- A trim weight for an underwater pool cleaner: 45 to 55 g.
- Half of it is bonded into a blind plastic pocket, 30 mm deep. The pocket is 12.2 mm across at its mouth and tapers by 0.6° a side to 11.6 mm at its bottom.
- The other half stands out of the pocket and carries a soft tail that is formed round it. The tail's sleeve is 16.8 mm outside and 34 mm long.
- People will tug at the tail; neither joint may slide off.
- Chlorinated water may creep in along both joints.
- 50,000 a year, fed by machine, so it should not matter which end goes first.

The pocket fixes the diameter, so density decides the length. In stainless steel 316 a rod 12 mm thick and 60 mm long comes to 6.3 cm³ and 50 g, with 30 mm in the pocket and 30 mm in the tail. The same steel also copes with water that creeps in.

A plain cylinder would jam in a drafted pocket. I taper the rod by 0.6° from its middle toward both ends, which leaves 0.1 mm a side for adhesive all the way down and lets either end go first.

Heading gives that shape from cut wire in two dies, with hardly any waste. Two grooves are then rolled, 4 mm wide and down to 10.6 mm, each 20 mm from the middle. One keys the adhesive and the other the tail, so neither relies on its bond to the steel alone. The pocket has no groove and widens toward its mouth, so there the adhesive does hold by its bond alone, over some 1100 mm². A hard tug of 200 N puts 0.2 MPa on it. The pocket, which is ASA, must be roughened with a brush and wiped clean before the epoxy goes in; the bond then bears well over 1 MPa, which leaves room for what the water takes. The ends have 0.8 mm chamfers.

The part in CadQuery (millimetres):

```python
"""Ballast."""

from math import radians, tan
import cadquery as cq

BORE_DRAFT = 0.6
LEAD_IN = 0.8  # chamfer on both ends
BALLAST_D, BALLAST_SUNK = 12, 30
GROOVE_AT, GROOVE_W, GROOVE_D = 20, 4, 10.6  # one keys the adhesive and the other the tail


def ballast_r(z):
    """The ballast's radius at a distance from its middle: it tapers to both ends, and so fits its drafted pocket either way round."""
    return BALLAST_D / 2 - abs(z) * tan(radians(BORE_DRAFT))


def ballast_blank():
    """The headed ballast as rows of (radius, height), from one end of its axis round to the other."""
    shoulder = BALLAST_SUNK - LEAD_IN
    end = [(ballast_r(shoulder), shoulder), (ballast_r(shoulder) - LEAD_IN, BALLAST_SUNK), (0, BALLAST_SUNK)]
    return [(r, -z) for r, z in reversed(end)] + [(ballast_r(0), 0)] + end


groove = (
    cq.Workplane("XY")
    .workplane(offset=GROOVE_AT - GROOVE_W / 2)
    .circle(BALLAST_D)
    .circle(GROOVE_D / 2)
    .extrude(GROOVE_W)
)

ballast = (
    cq.Workplane("XZ")
    .polyline(ballast_blank())
    .close()
    .revolve(360, (0, 0), (0, 1))
    .cut(groove)
    .cut(groove.mirror("XY"))
)

result = ballast
```
